Two toothed plates of anodised aluminium, each 2 mm thick, make up a track sprocket. Your part holds them parallel, with 16.5 mm between their facing sides, so that both rows of teeth meet the track's windows. Three share the work in each sprocket, at 12.5 mm from its axis, where each plate has a 3.4 mm hole.

There is little room between the plates. A ground wheel's rim comes to 17.1 mm from the sprocket's axis, and the hub fills the middle out to 6 mm.

At motor stall the three together pass 0.59 N m from one plate to the other. Either plate must come off without disturbing the other. The sprocket runs in salty sand. Make six a year.

The length is what counts here: 16.5 mm between square faces sets the spacing of the tooth rows. Free-cutting brass bar turns and taps cleanly and needs no coating of its own against salt. Wet with salt, though, it makes the aluminium plates corrode wherever their anodising is broken. So the post's end faces must be bedded in anti-corrosion jointing paste, kept off the threads, and the sprocket rinsed with fresh water after use.

I make the post 6 mm across. It then reaches 15.5 mm from the sprocket's axis, 1.6 mm short of the wheel. Each post passes 0.59 / 0.0125 / 3 = 16 N. Bent between the plates, that is 16 x 16.5 / 2 = 130 N mm, or about 7 MPa at the threaded ends.

A 2.5 mm hole runs right through, so there is no blind bottom to collect chips. M3 threads 5.5 mm deep at both ends let each plate have its own screws. The 0.3 mm chamfers keep burrs off the seating faces.

The model, in build123d:

```python
"""Sprocket post."""

from build123d import *

SHEET = 2
M3_DRILL = 2.5
EDGE = 0.3  # chamfer on turned pieces
WINDOW_PITCH = 18.5
POST_D, POST_L, POST_THREAD_L = 6, WINDOW_PITCH - SHEET, 5.5
UP = (Align.CENTER, Align.CENTER, Align.MIN)

with BuildPart() as post:
    Cylinder(POST_D / 2, POST_L, align=UP)
    chamfer(post.edges().filter_by(GeomType.CIRCLE), EDGE)
    Cylinder(M3_DRILL / 2, POST_L, align=UP, mode=Mode.SUBTRACT)
    with Locations((0, 0, 0), (0, 0, POST_L - POST_THREAD_L)):
        Cylinder(1.5, POST_THREAD_L, align=UP, mode=Mode.SUBTRACT)

result = post.part
```
